A transformer's lower yoke is a stack of steel packets that get narrower toward its outside. The widest packet rests on its own pad. This part carries the narrower ones on the base channel.

Datum: the channel's flat top is z = 0, the middle of the stack y = 0.

- Undersides of the packets: z = 15 from y = 74 to 87; 20 to y = 96; 27.5 to y = 106; 35 to y = 113; 45 to y = 120; 57.5 to y = 126.
- The pad fills the space up to y = 74; a clamping board begins at y = 126.
- Room along the yoke: 35 mm.
- Load: 700 N, at up to 120 °C.
- The core must stay electrically insulated from the frame.
- 1200 a year.

The part has to be a staircase that insulates. I saw it from G10 glass-epoxy plate and mill the treads in one set-up, from the top one down. G10 insulates and stays stiff at 120 °C.

Six treads meet the six undersides, at heights of 15, 20, 27.5, 35, 45 and 57.5. Each riser stands 1 mm outward of its packet's edge, so a packet sits on its tread and never jams against the next riser. The block is 50 long, from y = 75 to 125, which leaves 1 mm to the pad and 1 mm to the board.

It is 30 wide. Spread over 50 x 30 mm, 700 N is about 0.5 MPa. If the stack's scatter puts it all on the top tread, 4 x 30 mm, the pressure is still only 6 MPa.

The part in CadQuery (millimetres):

```python
"""Step block. It carries the lower yoke's narrow packets on a base channel.
Here y = 0 is the block's inner end, 75 from the middle of the stack; z = 0 is the channel's top"""

import cadquery as cq

BASE_H = 40
CORE_PAD_T = 10
STEP_BLOCK_W = 30
STEP_PLAY = 1
CORE_STEPS = [(145, 74), (135, 87), (125, 96), (110, 106), (95, 113), (75, 120), (50, 126)]  # sheet width, half depth of the stack
CORE_W, CORE_Y = CORE_STEPS[0][0], CORE_STEPS[-1][1]
LOWER_Z = BASE_H + CORE_PAD_T + CORE_W / 2
STEP_BLOCK_Y = CORE_STEPS[0][1] + STEP_PLAY
STEP_BLOCK_L = CORE_Y - STEP_PLAY - STEP_BLOCK_Y
TREADS = [(y + STEP_PLAY - STEP_BLOCK_Y, LOWER_Z - width / 2 - BASE_H) for (_, y), (width, _) in zip(CORE_STEPS, CORE_STEPS[1:])]  # from y, height

tread_ends = [y for y, _ in TREADS[1:]] + [STEP_BLOCK_L]
profile = [(0, 0)]
for (y, height), end in zip(TREADS, tread_ends):
    profile += [(y, height), (end, height)]
profile.append((STEP_BLOCK_L, 0))

result = cq.Workplane("YZ").polyline(profile).close().extrude(STEP_BLOCK_W / 2, both=True)
```
